In the spring box of a wearable arm support, a fixed gear on the shoulder shaft makes a second gear roll round it as the arm rises. Design the fixed one.

- The mating gear has 41 teeth of module 1.25, 20° pressure angle, 5 mm wide. The centres are 43.75 mm apart.
- The shaft is 15 mm across, with a key 5 mm wide that needs 2.3 mm of depth in the gear. The middle of a tooth must lie over the key, for the mating gear is timed from it.
- On one side lies a ball bearing whose inner ring is 19 mm across. Its face is 3.8 mm from the near side of the teeth, and the gear must bear on that ring. Outside it, up to 25 mm across, the bearing lies back by only 0.3 mm.
- On the other side a flat stop arm lies directly against the teeth's face.
- Torque: 5.7 N m at most, over 190° of travel, some 2,000 times a day, in grease.
- 2,000 pieces a year are needed.

Centre distance and module fix the tooth count: 2 × 43.75 / 1.25 − 41 = 29. The pitch radius is 18.1 mm, so 5.7 N m gives 315 N at the teeth, or about 140 MPa at the root. Wear over years of short swings matters more than strength, so I use 16MnCr5, case-hardened.

The blank is turned, hobbed and broached for the key, then hardened and ground in the bore so that the teeth run true. With 29 teeth, a gap lies opposite each tooth: a pin in that gap sets the gear for the broach, so that the keyway comes under the middle of a tooth. Each tooth is 0.08 mm thinner than nominal, for backlash.

A hub on one side, 3.8 mm long, reaches the bearing's inner ring. At 22 mm it is wider than the ring, but within the 25 mm where the bearing lies back, so it doesn't rub on the outer ring. This size also leaves 0.9 mm of steel at the keyway's corners. The other face is flat for the stop arm, with a 0.4 mm lead-in at the bore.

The model, in build123d:

```python
"""Shoulder gear."""

import math
from build123d import *

FLOAT = 0.2
LEAD = 0.4
WALL = 1.5
ARM_FACE = -51.5
MODULE = 1.25
SUN_TEETH = 29
FACE = 5
BACKLASH = 0.08
SPRING_Z = -31.5
PLATE_T, CHASSIS_Z, BRIDGE_Z = 4, ARM_FACE + WALL, -21
POST_Z = CHASSIS_Z + PLATE_T
MAIN_BEARING = (15, 19, 28, 30.5, 7)
BEARING_FLANGE_T = 1.5
NEEDLE = (8, 12, 8)
RACE_L = NEEDLE[2] + 2 * FLOAT
GEAR_Z = SPRING_Z - RACE_L / 2 - FACE
SUN_HUB_D = 22
KEY5 = (5, 20, 3, 2.3)
KEY_PLAY = 0.04


def sin(angle):
    return math.sin(math.radians(angle))


def cos(angle):
    return math.cos(math.radians(angle))


def tan(angle):
    return math.tan(math.radians(angle))


def polar(radius, angle):
    return radius * cos(angle), radius * sin(angle)


def seat_hole(d, depth=None):
    """A reamed or bored hole with its lead-in, in the part that is being built."""
    return CounterSinkHole(d / 2, d / 2 + LEAD, depth, 90)


MAIN_BEARING_Z = (POST_Z + BEARING_FLANGE_T, BRIDGE_Z - BEARING_FLANGE_T)  # the flanged faces, toward the gears


def gear_face(teeth):
    """Involute teeth of 20 degrees, one of them on +x."""
    pitch = MODULE * teeth / 2
    base, tip, root = pitch * cos(20), pitch + MODULE, pitch - 1.25 * MODULE

    def half(r):
        roll = math.acos(min(base / r, 1))
        return math.degrees((math.pi * MODULE / 2 - BACKLASH) / (2 * pitch) + tan(20) - math.radians(20) - math.tan(roll) + roll)

    radii, edges = [root + (tip - root) * k / 5 for k in range(6)], []
    for k in range(teeth):
        a, step = 360 * k / teeth, 360 / teeth
        edges += [Edge.make_spline([Vector(*polar(r, a - half(r))) for r in radii]),
                  Edge.make_three_point_arc(polar(tip, a - half(tip)), polar(tip, a), polar(tip, a + half(tip))),
                  Edge.make_spline([Vector(*polar(r, a + half(r))) for r in radii[::-1]]),
                  Edge.make_three_point_arc(polar(root, a + half(root)), polar(root, a + step / 2), polar(root, a + step - half(root)))]
    return Face(Wire(edges))


def keyed_bore(d, key):
    with BuildSketch() as bore:
        Circle(d / 2)
        Rectangle(d / 2 + key[3], key[0] + KEY_PLAY, align=(Align.MIN, Align.CENTER))
    return bore.sketch.face()


SUN_HUB_L = GEAR_Z - MAIN_BEARING_Z[0]

with BuildPart() as part:
    extrude(gear_face(SUN_TEETH), FACE)
    Cylinder(SUN_HUB_D / 2, SUN_HUB_L, align=(Align.CENTER, Align.CENTER, Align.MAX))
    extrude(keyed_bore(MAIN_BEARING[0], KEY5), FACE, both=True, mode=Mode.SUBTRACT)
    with Locations((0, 0, FACE)):
        seat_hole(MAIN_BEARING[0])

result = part.part
```
